Six back-up cells for a robot's encoders sit on a board, 120 x 84 mm, in front of an upright steel plate 124 wide, 124 high and 2 thick; this part shields them from knocks and the worst of the dust and comes off when the cells are changed, without unplugging anything. Measured from the middle of the plate's lower edge and its back face, two posts with M3 threads end 35 mm forward, at 52 left and 114 up and at 44 right and 14 up. A 4 mm lead comes in from the right, 27 up and 24.5 forward. Indoor use; 400 a year.

At 400 a year a folded sheet needs no tooling, so this is 1.5 mm DC01, laser-cut, bent, tumbled and powder-coated.

One blank gives the front, two sides and the top. It is 128 mm wide outside and so 125 inside, which slips over the 124 mm plate with half a millimetre a side. The front lies on the ends of the two posts and is held there by two M3 screws in opposite corners; its outside is therefore 36.5 mm forward.

The top flap is 121 mm wide, short of the side walls, so that the three bends do not run into each other and the corners need no welding. The underside stays open.

The lead's notch is 7 mm high and runs 28 mm in from the right wall's free edge. Since it is open at that edge, the cover pulls straight off over the lead.

CAD program (OpenSCAD, mm):

```openscad
// Battery cover.

$fn = 96;
eps = 0.01;

CLEARANCE = 3.4;  // M3
SHEET = 1.5;
SHEET_R = 1.5;
BATTERY_W = 128;
BATTERY_H = 126;
BATTERY_D = 36.5;
BOARD_Z = 64;
BOARD_PLUG = [41, -37];

LEAD_Z = BOARD_Z + BOARD_PLUG[1];
BATTERY_LID_SCREWS = [[-52, 114], [44, 14]];  // x, z

half = BATTERY_W / 2;
back = -BATTERY_D;
edge = SHEET + SHEET_R;

// A quarter turn from angle a, dir = 1 for anticlockwise and -1 for clockwise.
function arc(c, r, a, dir = 1) =
    let (n = $fn / 4)
    [for (i = [0:n]) c + r * [cos(a + dir * 90 * i / n), sin(a + dir * 90 * i / n)]];

// The back and both sides, bent from one sheet.
module wrap() {
    left = [-half + edge, back + edge];
    right = [half - edge, back + edge];
    translate([0, 0, edge])
        linear_extrude(BATTERY_H - 2 * edge)
            polygon(concat(
                [[-half, 0]],
                arc(left, edge, 180),
                arc(right, edge, 270),
                [[half, 0], [half - SHEET, 0]],
                arc(right, SHEET_R, 360, -1),
                arc(left, SHEET_R, 270, -1),
                [[-half + SHEET, 0]]
            ));
}

// Folds a flange up from a sheet's edge; the origin is the middle of the outer corner.
module flange(width, height, t = SHEET, r = SHEET_R) {
    centre = [-r - t, r + t];
    rotate([0, -90, 0])
        linear_extrude(width, center = true)
            polygon(concat(
                [[-r - 2 * t, 0]],
                arc(centre, r + t, 270),
                [[0, height], [-t, height]],
                arc(centre, r, 360, -1),
                [[-r - 2 * t, t]]
            ));
}

module oblong(w, h, r) {
    offset(r) square([w - 2 * r, h - 2 * r], center = true);
}

difference() {
    union() {
        wrap();
        translate([0, back, BATTERY_H])
            flange(BATTERY_W - 2 * edge - 1, BATTERY_D);
    }

    for (p = BATTERY_LID_SCREWS)
        translate([p[0], back - eps, p[1]])
            rotate([-90, 0, 0])
                cylinder(d = CLEARANCE, h = SHEET + 2 * eps);

    // the lead's notch
    translate([half - 2, 0, LEAD_Z])
        rotate([90, 0, 90])
            linear_extrude(3)
                oblong(56, 7, 3);
}
```
